- Closes the bottom of an equipment cabinet and carries the 20 kg robot controller.
- It lies inside four 40 mm high rails that leave a 920 mm square. A post fills 40 × 40 mm of each corner. Datum: the square's centre, level with the rails' top.
- Rails offer M6 threads 20 mm below that level, ±300 mm from the middle of each side.
- The controller is screwed down from above with four M5, on 410 × 300 mm about (−150, 0). Nobody can hold a nut underneath.
- Nothing may hang below the rails.
- 200 a year, indoors.

A flat sheet would have no way to reach threads in the sides of the rails, so this is a tray turned upside down: 3 mm S235, laser cut, with four flanges folded down 36 mm. They stay inside the 40 mm rail height, stiffen the edges and take the M6 screws through 7 mm holes.

The sheet is 920 mm square and folded to minus tolerance so that it drops in. Notches of 41 mm clear the posts and also free the corners for bending.

Thickness follows from sag. With the whole 20 kg on one central point, 3 mm would sag about 3.7 mm by bending alone. A plate that sags by its own thickness also stretches, which holds it to about 3 mm. Bending stiffness goes with the cube of thickness, so 1.5 mm has an eighth of it and would hang mostly by stretching, about 6 mm deep, twice as much. The four controller holes are 6.4 mm, for M5 clinch nuts pressed in from below.

CAD program (build123d, mm):

```python
"""Floor."""

import math
from build123d import *

CLINCH = {3: (4.2, 6.3, 1.5), 4: (5.4, 7.9, 2), 5: (6.4, 8.7, 2)}  # self-clinching nuts: hole, body, height
HALF = 500
PROFILE = 40
POST = 80
INSIDE = HALF - PROFILE
FLOOR_T = 3
PANEL_SCREWS = [-300, 300]
CONTROLLER_AT = (-150, 0)
CONTROLLER_SCREWS = (410, 300)
DOWN = (Align.CENTER, Align.CENTER, Align.MAX)


def level(z):
    return Plane.XY.offset(z)


def front(y):
    """Looks toward -y; its x and y are the piece's x and z."""
    return Plane.XZ.offset(-y)


def corners_of(w, h, at=(0, 0)):
    return [(at[0] + x * w / 2, at[1] + y * h / 2) for x in (-1, 1) for y in (-1, 1)]


def outline(points, plane=Plane.XY):
    """A closed outline. A third number rounds that corner; a negative one chamfers it."""
    with BuildSketch(plane) as sketch:
        with BuildLine():
            ends = []
            for k, point in enumerate(points):
                corner, size = Vector(*point[:2]), point[2] if len(point) > 2 else 0
                a, b = ((Vector(*points[i % len(points)][:2]) - corner).normalized() for i in (k - 1, k + 1))
                reach = size / math.tan(math.radians(a.get_angle(b)) / 2) if size > 0 else -size
                ends.append((corner + a * reach, corner + b * reach))
                if size > 0:
                    TangentArc(*ends[-1], tangent=-a)
                elif size < 0:
                    Line(*ends[-1])
            for (_, start), (end, _) in zip(ends, ends[1:] + ends[:1]):
                if (end - start).length > 1e-6:
                    Line(start, end)
        make_face()
    return sketch.sketch


def folded(points, t, plane):
    """The section of a sheet that lies to the left of a line of points, bent to an inner radius of t."""
    line = [Vector(*p) for p in points]
    ways = [(b - a).normalized() for a, b in zip(line, line[1:])]
    near, far = [], []
    for p, a, b in zip(line, ways[:1] + ways, ways + ways[-1:]):
        q = p + Vector(-a.Y - b.Y, a.X + b.X) * (t / (1 + a.dot(b)))
        turn = a.cross(b).Z
        radii = (0, 0) if abs(turn) < 1e-6 else (2 * t, t) if turn > 0 else (t, 2 * t)
        near.append((p.X, p.Y, radii[0]))
        far.append((q.X, q.Y, radii[1]))
    return outline(near + far[::-1], plane)


def drill(plane, points, d, depth):
    with Locations(plane), Locations(*points):
        Cylinder(d / 2, depth, align=DOWN, mode=Mode.SUBTRACT)


def pan(w, h, deep, t, notch=None):
    """A sheet with four flanges folded toward -z, and a relief notch at each corner."""
    notch = notch or 2 * t + 0.5
    with BuildPart() as sheet:
        for span, run, plane in ((w, h, Plane.XZ), (h, w, Plane.YZ)):
            extrude(folded([(span / 2, -deep), (span / 2, 0), (-span / 2, 0), (-span / 2, -deep)], t, plane), run / 2 - notch, both=True)
    return sheet.part


CONTROLLER_HOLES = corners_of(*CONTROLLER_SCREWS, CONTROLLER_AT)

with BuildPart() as floor:
    add(pan(2 * INSIDE, 2 * INSIDE, PROFILE - 4, FLOOR_T, POST - PROFILE + 1))
    for side in (front(-INSIDE), Plane.YZ.offset(INSIDE)):
        drill(side, [(x, -PROFILE / 2) for x in PANEL_SCREWS], 7, 2 * INSIDE)
    drill(level(0), CONTROLLER_HOLES, CLINCH[5][0], FLOOR_T)

result = floor.part
```
